A framed chest front needs its infill, seen from outside at all times and from inside when the front is let down.

- The frame is 20 mm thick, with a clear opening of 544 x 164 mm.
- A groove runs round the opening, 10 mm deep and 6 mm wide, starting 10 mm behind the front face. Between groove floors it measures 564 x 184 mm.
- Rubber pads 2.5 mm thick sit in the upper and lower grooves, two in each. They should be lightly squeezed, so that nothing rattles.
- Nothing may stand out past the frame's inner face.
- Solid wood in these houses moves about 0.7 % a year across its grain, and the frame must not be forced apart or show bare wood.
- 200 a year.

I make it a glued mahogany board with the grain along its length, so that nearly all the movement is in the height: 180 x 0.007 = 1.3 mm a year. At 563 x 180 mm it has 1 mm of play in length and 4 mm in height. Centred, that leaves 2 mm at top and bottom, which squeezes the pads by 0.5 mm.

A plain board of 5.8 mm would fit the groove but feel thin. This one is 9 mm thick, and a border 12 mm wide is routed down to 5.8 mm for the groove. The step is on the inner side, so the outside is one plain face, and the thick middle ends 0.9 mm short of the frame's inner face. The middle measures 539 x 156 mm and stays clear of the opening's edges as the panel moves.

It is varnished before framing, and goes in dry. Then no bare strip appears when it shrinks, and no glue holds it.

The model, in CadQuery:

```python
"""Flap panel.

The origin is the middle of its plain outer face, 10.1 mm behind the frame's front face.
x runs along its length, y inward and z up.
"""

import cadquery as cq

FIT = 0.2
ROOM = 0.5  # where two pieces must not bear
FIELD_L = 566
FIELD_H = 186
MOULD = 11
GROOVE_W = 6
GROOVE_IN = 10
PANEL_T, PANEL_PLAY, PANEL_TONGUE = 9, 4, 12
PANEL_L = FIELD_L - 2 * (MOULD - GROOVE_IN + ROOM)
PANEL_H = FIELD_H - 2 * (MOULD - GROOVE_IN) - PANEL_PLAY

panel = (
    cq.Workplane("XY")
    .box(PANEL_L, GROOVE_W - FIT, PANEL_H, centered=(True, False, True))
    .union(
        cq.Workplane("XY").box(
            PANEL_L - 2 * PANEL_TONGUE,
            PANEL_T,
            PANEL_H - 2 * PANEL_TONGUE,
            centered=(True, False, True),
        )
    )
)

result = panel
```
